Loaded carriers are stacked on one another, and four small locators on the top edges keep them from sliding. That makes 2,400 a year.

Datum is the top edge, on the locator's axis. Below it is a plain hole, 4 mm across and 8 mm deep, in a 12 mm thick aluminium wall. Above it comes the foot of the next carrier, with a rebate 4.5 mm high. The rebate's corner has a 2.75 mm radius centred on the same axis. The foot must rest on the edge, never on the locator. People lower the carriers by hand and can't see the corners. A 100 N shove on the stack falls on two locators at a time. They're washed with the carrier and shouldn't come out in use.

A headed pin turned from stainless 303 suits the number, cuts freely and stands the washing.

The head is 5 mm across at its base, which leaves 0.25 mm to the rebate's corner. It tapers to 4 mm at the top, with a 0.4 mm chamfer, so a carrier set down slightly off finds its way. It's 4 mm high, 0.5 mm less than the rebate, so the weight stays on the edge.

The shank is 4.02 mm for a 4 mm hole, knurled and pressed in, with no thread or glue. It's 6 mm long. The 8 mm hole leaves room for chips and lets the shoulder seat first, which sets the height. A chamfer leads the shank in.

A shove puts 50 N on one pin. Even if it acted at the very top, the shank would see 50 × 4 / 6.3 = 32 MPa.

The model, in CadQuery:

```python
"""Stacking pin. Origin: on the shoulder."""

import cadquery as cq

PIN_D = 5
PIN_TIP_D = 4
PIN_H = 4
PIN_CHAMFER = 0.4
PIN_SHANK = 4.02
PIN_SHANK_L = 6

result = (
    cq.Workplane("XZ")
    .polyline([
        (0, -PIN_SHANK_L), (PIN_SHANK / 2, -PIN_SHANK_L), (PIN_SHANK / 2, 0),
        (PIN_D / 2, 0), (PIN_TIP_D / 2, PIN_H), (0, PIN_H),
    ])
    .close()
    .revolve(360, (0, 0, 0), (0, 1, 0))
    .edges("<Z or >Z")
    .chamfer(PIN_CHAMFER)
)
```
